One piece has to turn a gripper piston's 10 mm stroke into 4 mm of travel at three jaws, pushing and pulling. Heights are from the housing's front face, with the piston at the rear and the jaws closed; the stroke runs toward the front.

- Housing: a 40 H7 bore from 1 to 22, then a 20 H7 bore to 30 with a rod packing in it. A plate closes the front at 1, and the end cushion can give 0.5.
- Piston: a 20 H7 socket with its floor at 45, held by an M8 screw.
- Jaws, 120° apart: slanted T-heads 11.96 wide and 3.45 thick on 6 mm necks 6.5 long, ending at height 17.5. Their inner faces lie 6.2 from the axis at 11.9 and lean outward 0.4 per mm of height.

It pulls with 1,960 N and pushes with 2,180 N, and one jaw may take it all. It is fitted from the front, on a tool. The shop has no wire erosion. Build 1,000 a year.

The slots need hard faces that no grinding wheel can reach, and wire-cutting is out. I therefore start from 450 HB bar, turn it, and hard-mill the flats and slots in one clamping so that all three share one axis. Rod and head are ground afterwards.

The head is 39.97 across and 9 high. Three lobes remain between the flats and bear in the housing, which matters when one jaw takes the whole load. Its tip sits at 11.9, so 0.9 is left to the plate after the stroke, more than the cushion gives.

Each slot is 12.5 wide and 3.5 deep, under lips 4.5 thick with a 6.4 gap. With the pull shared, a lip carries 880 N about 1.3 mm from its root, over 6 mm of length: some 55 MPa in bending, or 165 MPa if one jaw takes it all. The gap flares at the top to catch the jaws' necks during fitting. An M5 thread in the tip takes the tool.

The part in FreeCAD (millimetres):

```python
"""Wedge, modelled from its tip at z = 0 with the rod up, toward the rear. With the jaws closed, the tip sits 11.9 behind the housing's front face.
BODY_Z, WEDGE_Z and PISTON_Z count from the jaws' finger faces, 3.5 in front of the housing."""

import FreeCAD as App
import Part
from FreeCAD import Vector
from math import atan, cos, degrees, radians, sin, tan

JAW_ANGLES = (-60, 60, 180)
JAW_STROKE = 4  # each jaw, 8 on the diameter
PISTON_STROKE = 10
SLOPE = JAW_STROKE / PISTON_STROKE
WEDGE_ANGLE = degrees(atan(SLOPE))
EDGE = 0.3  # broken edges
LEAD_IN = 0.5
SEAL_LEAD_ANGLE = 20
SEAL_STEP = 0.4  # radial lead-in at the edges that a seal passes
FLOOR_Z = 30
ROD_D = 20  # H7, the wedge's rear bearing
CAVITY_D = 40  # H7, the wedge's front bearing
RECESS_DEPTH = 1
DRILL_POINT = 140
WEDGE_FIT = 0.03  # rod and head in the body, and the rod's end in the piston
FREE_FIT = 0.4  # between faces that don't guide
OVERRUN = 0.9  # room for the wedge past a stop, where the cushion gives
CUSHION_T = 1.5
HUB_H = 1
SOCKET_DEPTH = 4.5  # takes the rod's end as a spigot
PISTON_SCREW = (8, 16)  # ISO 7380
ROD_THREAD_DEPTH, ROD_DRILL, ROD_DRILL_DEPTH = 16, 6.8, 19
WEDGE_D, WEDGE_H = CAVITY_D - WEDGE_FIT, 9
WEDGE_ROD_D = ROD_D - WEDGE_FIT
ROD_FILLET = 0.5
HOOK_ROOT = ROD_D / 2 - SLOPE * (WEDGE_H + ROD_FILLET)  # axis to the slot's floor, at the tip; the floor runs out on the rod
HOOK_T, NECK_W = 3.5, 6
FACET = 8  # the slot's floor to the flat
HOOK_SLOT_W, HOOK_GAP_W = 12.5, NECK_W + FREE_FIT
HOOK_RUN = WEDGE_H / cos(radians(WEDGE_ANGLE))  # along the slope, from the head's tip to its top
FLARE_L, FLARE_ANGLE = 4, 20  # lead-in between the lips, for the jaw's neck
HANDLE_THREAD, HANDLE_THREAD_DEPTH, HANDLE_DRILL, HANDLE_DRILL_DEPTH = 5, 6, 4.2, 8  # in the tip, for the fitting and drawing tool
JAW_PROUD = 3.5
HOOK_L = FACET + 2  # nose to shoulder, square to the slope: the shoulder clears the wedge's flat while the hook is threaded
BODY_Z = JAW_PROUD
WEDGE_Z = BODY_Z + RECESS_DEPTH + OVERRUN + PISTON_STROKE
PISTON_Z = BODY_Z + FLOOR_Z + PISTON_STROKE + CUSHION_T - HUB_H
WEDGE_L = PISTON_Z + SOCKET_DEPTH - WEDGE_Z


def polar(r, angle, z=0):
    return Vector(r * cos(radians(angle)), r * sin(radians(angle)), z)


def point_depth(d):
    """Length of a drill's point."""
    return d / 2 / tan(radians(DRILL_POINT / 2))


def seal_lead(step):
    """Length of a lead-in cone that a seal passes."""
    return step / tan(radians(SEAL_LEAD_ANGLE))


def slope_plane(angle):
    """The floor of one of the wedge's slots: x runs across it, y up the slope, z out toward the jaw."""
    x_dir = polar(1, angle + 90)
    z_dir = polar(1, angle, -SLOPE).normalize()
    return App.Placement(polar(HOOK_ROOT, angle), App.Rotation(x_dir, z_dir.cross(x_dir), z_dir, "ZXY"))


def drilled_hole(d, depth, thread, thread_depth):
    """A blind hole down from z = 0, with its drill point and its thread."""
    outline = [(0, 0), (thread / 2, 0), (thread / 2, -thread_depth), (d / 2, -thread_depth)]
    outline += [(d / 2, -depth), (0, -depth - point_depth(d)), (0, 0)]
    face = Part.Face(Part.makePolygon([Vector(r, 0, z) for r, z in outline]))
    return face.revolve(Vector(0, 0, 0), Vector(0, 0, 1), 360)


def rod_profile():
    """The wedge's rod from its end to its root fillet, as (radius, z)."""
    rod = WEDGE_ROD_D / 2
    return [(rod - SEAL_STEP, WEDGE_L), (rod, WEDGE_L - seal_lead(SEAL_STEP)), (rod, WEDGE_H + ROD_FILLET)]


def head_profile():
    """The wedge's head from its tip to its top, as (radius, z)."""
    rim = WEDGE_D / 2
    return [(rim - EDGE, 0), (rim, EDGE), (rim, WEDGE_H - LEAD_IN), (rim - LEAD_IN, WEDGE_H)]


def lip_edge():
    """The edge of one lip of the wedge with its flare, from the tip upward, as (across, along the slope)."""
    half = HOOK_GAP_W / 2
    return [(half, -1), (half, HOOK_RUN), (half + FLARE_L * tan(radians(FLARE_ANGLE)), HOOK_RUN + FLARE_L)]


screw_hole = drilled_hole(ROD_DRILL, ROD_DRILL_DEPTH, PISTON_SCREW[0], ROD_THREAD_DEPTH)
handle_hole = drilled_hole(HANDLE_DRILL, HANDLE_DRILL_DEPTH, HANDLE_THREAD, HANDLE_THREAD_DEPTH)

# Outline on the -x side, so that the head's seam falls in the slot at 180
fillet_r = WEDGE_ROD_D / 2 + ROD_FILLET
fillet_mid = ROD_FILLET * (1 - cos(radians(45)))
head = [(0, WEDGE_L), (0, 0), *head_profile(), (fillet_r, WEDGE_H)]
rod = [*rod_profile()[::-1], (0, WEDGE_L)]
head_line = Part.makePolygon([Vector(-r, 0, z) for r, z in head])
rod_line = Part.makePolygon([Vector(-r, 0, z) for r, z in rod])
root = Part.Arc(
    Vector(-fillet_r, 0, WEDGE_H),
    Vector(-WEDGE_ROD_D / 2 - fillet_mid, 0, WEDGE_H + fillet_mid),
    Vector(-WEDGE_ROD_D / 2, 0, WEDGE_H + ROD_FILLET),
).toShape()
outline = Part.Wire([*head_line.Edges, root, *rod_line.Edges])
wedge = Part.Face(outline).revolve(Vector(0, 0, 0), Vector(0, 0, 1), 360)

# Three slanted T-slots: their floors push the jaws out, their lips pull them in
flat = Part.makeBox(WEDGE_D, 4 * WEDGE_H, WEDGE_H, Vector(-WEDGE_D / 2, -2 * WEDGE_H, FACET))
slot = Part.makeBox(HOOK_SLOT_W, 4 * WEDGE_H, HOOK_T, Vector(-HOOK_SLOT_W / 2, -2 * WEDGE_H, 0))
lips = lip_edge() + [(-x, y) for x, y in lip_edge()[::-1]]
lips.append(lips[0])
gap = Part.Face(Part.makePolygon([Vector(x, y, 0) for x, y in lips])).extrude(Vector(0, 0, HOOK_L))
for angle in JAW_ANGLES:
    matrix = slope_plane(angle).toMatrix()
    for tool in (flat, slot, gap):
        wedge = wedge.cut(tool.transformed(matrix))

wedge = wedge.cut(screw_hole.translated(Vector(0, 0, WEDGE_L)))
wedge = wedge.cut(handle_hole.rotated(Vector(0, 0, 0), Vector(1, 0, 0), 180))

result = wedge.removeSplitter()
Part.show(result)
```
